The cables of a switchgear panel come up through this floor, and the breaker's two stands rest on it. Datum: panel centre, front of the frame, ground; x right, y rearward, z up, mm.

- Upper face at z40.
- Side walls at x±370.5, with Ø4.9 holes at y150/695, z22; the frame posts leave y2–841 free.
- Plinth screws, Ø6.3, end at x±355.5, y11, z15/45.
- M12 floor anchors at x±345, y93/748 are tightened from above.
- Three single-core cables, up to 630 A each, at x−176, y255/465/675; their bushings suit Ø80 holes in 2 mm sheet.
- Cable bracket: Ø7 holes at x−101, y255/675, for 6.3 mm tapping screws.
- Stands: Ø4.9 holes at x−29/159, y150/730; the breaker weighs about 60 kg.
- Supply and earth wires: bushes for Ø25 holes at x−295, y40/800.
- Indoors; no 2.5 mm probe may pass beside the cables.
- 600 a year.

A closed steel ring round one phase at 630 A would heat up. The three Ø80 cable holes are therefore joined by a slit, so that steel surrounds only all three phases together, whose currents cancel. The slit is 2 mm wide, too narrow for the 2.5 mm probe.

The floor is 2 mm galvanised sheet, laser cut and bent, with 30 mm flanges hanging from all four edges. They stiffen it, and the side ones take the rivets to the walls, 18 mm below the upper face. The flanges end 10 mm above the ground.

The front flange stops 46 mm short of each side, because the plinth screws reach in there. Over each floor anchor is a Ø32 hole. An M12 head measures 20.8 mm across its corners, which leaves 5.6 mm all round for the wall of a socket.

The breaker puts 60 × 9.81/4 = 147 N on each of the four stand points. These lie within 145 mm of the front or rear flange.

CAD program (FreeCAD, mm):

```python
"""Wide floor; z = 0 is its upper face, 40 above the ground."""

import math

import FreeCAD as App
import Part
from FreeCAD import Vector

WIDE = 750
DEPTH = 845
T = 2  # sheet; every bend has an inside radius of one thickness
SEAM = 5  # between neighbouring frames, room for the rivet heads
POST = 42
LEG = 30  # riveted flanges
REAR_Y = DEPTH - T
RIVET_HOLE = 4.9
SCREW_PILOT = 5
PITCH = 210
ANCHOR_Y = (93, 748)
ANCHOR_IN = 30
ANCHOR_WAY = 32
RAIL_H = 64.5
EARTH_Y = 823
INSULATOR_H = 140
PALM_U = 10
GLAND_HOLE = 80
GLAND_SLIT = 2
VCB_Y = (255, 465, 675)
CHASSIS_X = (-15, 145)
STAND_Y = (150, 730)
GROMMET_HOLE = 25
GROMMET_Y = 30
X, Y, Z = Vector(1, 0, 0), Vector(0, 1, 0), Vector(0, 0, 1)


def half(width):
    """From a panel's middle to the outside of its side wall."""
    return (width - SEAM) / 2


def holes(places, d, depth=3 * T, way=Z):
    """Holes that run back from each place."""
    return [Part.makeCylinder(d / 2, depth, place, way * -1) for place in places]


def flange(root, out, along, leg=LEG):
    """A flange that hangs down from the sheet's edge, with its bend; leg is an outside size."""

    def point(u, v):
        return root + out * u - Z * v

    def bend(r):
        return point(r * math.sin(math.pi / 4), 2 * T - r * math.cos(math.pi / 4))

    section = Part.Wire([
        Part.Arc(point(0, 0), bend(2 * T), point(2 * T, 2 * T)).toShape(),
        Part.LineSegment(point(2 * T, 2 * T), point(2 * T, leg)).toShape(),
        Part.LineSegment(point(2 * T, leg), point(T, leg)).toShape(),
        Part.LineSegment(point(T, leg), point(T, 2 * T)).toShape(),
        Part.Arc(point(T, 2 * T), bend(T), point(0, T)).toShape(),
        Part.LineSegment(point(0, T), point(0, 0)).toShape(),
    ])
    return Part.Face(section).extrude(along)


FLOOR_RIVETS = [(y, -18) for y in (150, 695)]
CABLE_X = T - half(WIDE) + RAIL_H + INSULATOR_H - PALM_U
BRACKET_FOOT, STAND_X = 75, (CHASSIS_X[0] - 14, CHASSIS_X[1] + 14)

bracket_screws = [Vector(CABLE_X + BRACKET_FOOT, VCB_Y[1] + y, T) for y in (-PITCH, PITCH)]
stand_spots = [Vector(x, y, T) for x in STAND_X for y in STAND_Y]
grommets = [Vector(80 - WIDE / 2, y, T) for y in (GROMMET_Y + 10, EARTH_Y - 23)]

# the flat of the sheet, between the bends
inside = half(WIDE) - T
x1 = inside - 2 * T
y0, y1 = 5 + 2 * T, REAR_Y - 5 - 2 * T

sheet = Part.makeBox(2 * x1, y1 - y0, T, Vector(-x1, y0, -T))
floor = sheet.multiFuse([
    flange(Vector(-x1, y0, 0), -X, Y * (y1 - y0)),
    flange(Vector(x1, y0, 0), X, Y * (y1 - y0)),
    flange(Vector(POST - x1, y0, 0), -Y, X * (2 * (x1 - POST))),
    flange(Vector(-x1, y1, 0), Y, X * (2 * x1)),
]).removeSplitter()

cuts = holes([Vector(CABLE_X, y, T) for y in VCB_Y], GLAND_HOLE)
cuts.append(Part.makeBox(GLAND_SLIT, VCB_Y[2] - VCB_Y[0], T, Vector(CABLE_X - GLAND_SLIT / 2, VCB_Y[0], -T)))  # no ring of steel round a single phase
cuts += holes([Vector(side * (WIDE / 2 - ANCHOR_IN), y, T) for side in (-1, 1) for y in ANCHOR_Y], ANCHOR_WAY)
cuts += holes(bracket_screws, SCREW_PILOT)
for side in (-1, 1):
    cuts += holes([Vector(side * half(WIDE), y, z) for y, z in FLOOR_RIVETS], RIVET_HOLE, way=X * side)
cuts += holes(stand_spots, RIVET_HOLE)
cuts += holes(grommets, GROMMET_HOLE)

result = floor.cut(cuts)
Part.show(result)
```
